A drone's arm folds by hand about this pin, and the same joint is a friction brake. From the outer face of the near cheek, the stack is:
- near cheek, 0 to 8.5, bored 16;
- flange of the moving eye's bush from 9, its bore 12, eye to 30;
- brake lining to 31.5;
- far cheek to 40, bored 12;
- two nested disc springs, bore 12.2, 3.15 high together;
- an M8 heavy washer, 4 thick, and a lock nut, 9.2 high.

The springs pull with 5.4 kN. All of it must go through the eye and lining into the far cheek, and none into the near one. With the arm locked and at full thrust, the eye also pulls across the pin with 6 kN. The pin must not turn while the nut is set. Outdoors, in all weathers; 400 a year.

The spring force needs a shoulder that reaches past the near cheek. So the pin is stepped: a 16 mm journal slides through that cheek and ends at 9, on the bush's flange. The head stays 0.8 clear of the cheek, or it would take the force itself.

From there a 12 mm shank runs to 42.6. It carries the eye and the far cheek, and still centres the springs, but ends short of the washer. M8 thread continues to 58, just beyond the nut. Journal and shank are 0.06 under size, to slide.

Across the eye, 6 kN bends the shank to about 190 MPa, and the springs' 5.4 kN adds 48 MPa of pull. The thread sees 148 MPa. Tempered 42CrMo4 bar takes both without further heat treatment.

I turn it from 17 mm hexagon bar, so the head is already there for a spanner to hold. Nickel plating keeps rust away.

The part in CadQuery (millimetres):

```python
"""Hinge pin. z = 0 is the near cheek's outer face, and the stack runs from it toward -z. The journal slides in that cheek, so that its shoulder bears on the bush's flange."""

import math

import cadquery as cq

LEAD_IN = 0.5
HINGE_D = 12
KNUCKLE_W = 20
FORK_W = 40
BUSH_FLANGE = (20, 1)
HINGE_JOURNAL = 16
HINGE_HEAD = (17, 4)
HINGE_LIFT = 0.8
HINGE_THREAD = 8
HINGE_GUIDE = 2.6
HINGE_OUT = 18
PIN_PLAY = 0.06
HINGE_SHOULDER = FORK_W / 2 - KNUCKLE_W / 2 - BUSH_FLANGE[1]

part = (
    cq.Workplane("XY", origin=(0, 0, HINGE_LIFT))
    .polygon(6, HINGE_HEAD[0] / math.cos(math.pi / 6))
    .extrude(HINGE_HEAD[1])
)
for d, length in (
    (HINGE_JOURNAL - PIN_PLAY, HINGE_SHOULDER),
    (HINGE_D - PIN_PLAY, FORK_W + HINGE_GUIDE),
    (HINGE_THREAD, FORK_W + HINGE_OUT),
):
    step = (
        cq.Workplane("XY", origin=(0, 0, HINGE_LIFT))
        .circle(d / 2)
        .extrude(-(length + HINGE_LIFT))
        .faces("<Z")
        .chamfer(LEAD_IN)
    )
    part = part.union(step)

result = part
```
